A stainless M4 x 0.7 screw bends a prosthetic thumb by pushing on this piece, which passes the force to the thumb's bracket.
- The bracket, of anodised aluminium 7075-T6, has two cheeks, 11 mm over the outside and 5.4 mm apart, each with a slot 7 mm wide.
- Between the cheeks a guide on the thumb, 5.3 mm thick, also has a slot 7 mm wide, along the screw.
- The screw crosses both slots in the middle of the 11 mm width.
- The thumb turns 32° against the bracket, and the screw turns with it; this piece must follow without binding.
- Links pass outside, 11.4 mm apart.
- Force up to 400 N; grease, no seal.
- 200 a year, each to be slid in from the side.

As the thumb bends, the screw tilts by 32° against the bracket. A round nut lying across the screw simply turns in the slots, where a square one would jam.

It is 6.95 mm in diameter, which leaves 0.05 mm in the 7 mm slots, and 11 mm long, flush with the bracket and clear of the links. The M4 thread goes straight through the middle and is nearly 7 mm long.

The ends bear in the two cheeks, each on a line, since the slots' sides are flat. Less the chamfers, the lines are 2 × 2.5 mm long, so 400 N is 80 N/mm. By Hertz's formula, bronze of 3.475 mm radius on flat aluminium (110 and 72 GPa) then sees a peak of about 600 MPa. The bar must be hard-drawn, with a yield of at least 400 MPa: a line contact starts to dent at about 1.7 times the yield, here 680 MPa. Soft or cast bronze would flatten. Phosphor bronze is chosen because it runs on a stainless screw without seizing, and it slides well on the bracket and guide.

The cylinder is turned, then drilled and tapped across in a jig. Chamfers of 0.3 mm help it into the slots from the side.

CAD program (CadQuery, mm):

```python
"""Barrel nut."""

import cadquery as cq

SPINDLE_D = 4
BARREL_D = 6.95
BRACKET_W = 11

spindle_hole = cq.Workplane("YZ").circle(SPINDLE_D / 2).extrude(BARREL_D, both=True)

nut = (
    cq.Workplane("XY")
    .cylinder(BRACKET_W, BARREL_D / 2)
    .edges("%CIRCLE")
    .chamfer(0.3)
    .cut(spindle_hole)
)

result = nut
```
